Tyres on a vehicle's drive wheel wear out, so tyre and carrier are changed together. This carrier is the part to design. Datum: the wheel's middle plane, positive toward the gears.

- Tyre: cast polyurethane, 250 mm outside, 85 mm wide, 20 mm thick, bonded on.
- Hub: flat face at +6 mm, from 160 to 200 mm diameter, facing the motor; behind it a 199.95 mm cylinder up to +19 mm, with a 2.5 mm chamfer. On a 178 mm circle the face has six M8 threads, six sunk M6 heads midway between them, and a 6 mm dowel that stands out 8 mm, 15° anticlockwise from a thread as seen from the motor.
- Ring gear behind the hub: 190 mm across, up to +37.5 mm.
- It comes off toward the motor, over an adapter 162 mm across.
- Load: 9.8 kN rolling round at up to 93 rpm; 2 kN sideways; 290 N m peak.
- Wet, dusty floors.
- 600 a year, plus spares.

The tyre leaves a seat 210 mm across and 85 mm wide, and the ring gear has to fit under it. So the rim is a thin band with one flange inside, 8 mm thick, that bolts to the hub's face.

The flange's bore is 164 mm and passes over the 162 mm adapter. The rim centres on the hub at 200 mm; beyond the pilot its bore is 201 mm, so only the pilot has to slide. But the pilot has just 0.05 mm of play and can rust fast on wet floors, and a flange with only its screw holes would give nothing to force it off with. So the flange has two M8 threads right through, on the 178 mm circle at 45° and 225° in the program, where screws push on the hub's flat face and miss its holes. Two of the rim's own screws, 20 mm long, do this: they reach 12 mm past the flange, and the pilot is free after 11.5 mm. Six M8 screws on a 178 mm circle hold it by friction. A single dowel hole, 0.2 mm loose, only sets the angle.

The band is 4.5 mm thick and reaches 40.5 mm past the flange. It bends about the flange once a turn, so both roots are rounded: 3 mm on the motor's side, and 2 mm in the pilot, where the hub's chamfer gives room. Its fatigue life is to be tested.

S355 is tough and takes the tyre's primer after blasting. It is turned from thick-walled tube, which wastes less than bar.

CAD program (build123d, mm):

```python
"""Rim."""

import math
from build123d import *

ROUND = "round"
CLEAR = {2.5: 2.9, 3: 3.4, 4: 4.5, 5: 5.5, 6: 6.6, 8: 9, 10: 11}
CLOCK_PLAY = 0.2  # where a pilot centres a piece, its one dowel only clocks it, in a hole so much over
LEAD_IN = 0.5


def polar(radius, angle, centre=(0, 0)):
    return (centre[0] + radius * math.cos(math.radians(angle)), centre[1] + radius * math.sin(math.radians(angle)))


def circle_of(diameter, count, first=0):
    return [polar(diameter / 2, first + k * 360 / count) for k in range(count)]


WHEEL_W = 85
HUB_OD = 200
HUB_RIM_FACE = 6
HUB_GEAR_FACE = 19
WHEEL_PCD = 178
RIM_SCREWS = circle_of(WHEEL_PCD, 6, 30)
JACK_SCREWS = circle_of(WHEEL_PCD, 2, 45)  # M8 threads; two rim screws in them push the rim off the hub
WHEEL_DOWEL = polar(WHEEL_PCD / 2, 15)
WHEEL_DOWEL_D = 6
RIM_OD, RIM_BORE, RIM_FLANGE = 210, 164, HUB_RIM_FACE - 8
RIM_CHAMFER, RIM_PILOT_FILLET, RIM_FLANGE_FILLET = 0.8, 2, 3  # the band bends about these fillets once a turn
RIM_SECTION = [
    (HUB_OD + 1, -WHEEL_W / 2, 0.5), (RIM_OD, -WHEEL_W / 2, RIM_CHAMFER), (RIM_OD, WHEEL_W / 2, RIM_CHAMFER), (HUB_OD + 1, WHEEL_W / 2, 0.5),
    (HUB_OD + 1, HUB_GEAR_FACE + 3), (HUB_OD, HUB_GEAR_FACE + 1), (HUB_OD, HUB_RIM_FACE, RIM_PILOT_FILLET, ROUND), (RIM_BORE, HUB_RIM_FACE, 0.5),
    (RIM_BORE, RIM_FLANGE, 0.5), (HUB_OD + 1, RIM_FLANGE, RIM_FLANGE_FILLET, ROUND)]


def outline(section):
    """A half section with its corners broken, as points (radius, z, centre of the arc that ends there or None)."""
    points = []
    for before, corner, after in zip(section[-1:] + section[:-1], section, section[1:] + section[:1]):
        here = Vector(corner[0] / 2, corner[1])
        if len(corner) == 2:
            points.append((here.X, here.Y, None))
            continue
        back, on = ((Vector(p[0] / 2, p[1]) - here).normalized() for p in (before, after))
        half = math.radians(back.get_angle(on)) / 2
        size = corner[2] / math.tan(half) if ROUND in corner else corner[2]
        centre = here + (back + on).normalized() * (corner[2] / math.sin(half))
        start, end = here + back * size, here + on * size
        points += [(start.X, start.Y, None), (end.X, end.Y, (centre.X, centre.Y) if ROUND in corner else None)]
    return points


def half_section(section):
    points = outline(section)
    with BuildSketch(Plane.XZ) as sketch:
        with BuildLine():
            for a, b in zip(points[-1:] + points[:-1], points):
                if b[2]:
                    centre = Vector(b[2])
                    way = (Vector(a[:2]) + Vector(b[:2]) - centre * 2).normalized()
                    ThreePointArc(a[:2], centre + way * (Vector(a[:2]) - centre).length, b[:2])
                else:
                    Line(a[:2], b[:2])
        make_face()
    return sketch.sketch


def turned(section):
    with BuildPart() as piece:
        revolve(half_section(section), Axis.Z)
    return piece.part


def plain(d, depth, mouth=0):
    top = [(d + 2 * mouth, 0), (d, -mouth)] if mouth else [(d, 0)]
    return turned([(0, 0), *top, (d, -depth), (0, -depth)])


def from_above(points, z):
    return [Location((x, y, z)) for x, y in points]


with BuildPart() as rim:
    revolve(half_section(RIM_SECTION), Axis.Z)
    for d, points, mouth in [(CLEAR[8], RIM_SCREWS, 0), (8, JACK_SCREWS, LEAD_IN), (WHEEL_DOWEL_D + CLOCK_PLAY, [WHEEL_DOWEL], LEAD_IN)]:
        with Locations(*from_above(points, HUB_RIM_FACE)):
            add(plain(d, HUB_RIM_FACE - RIM_FLANGE, mouth), mode=Mode.SUBTRACT)

result = rim.part
```
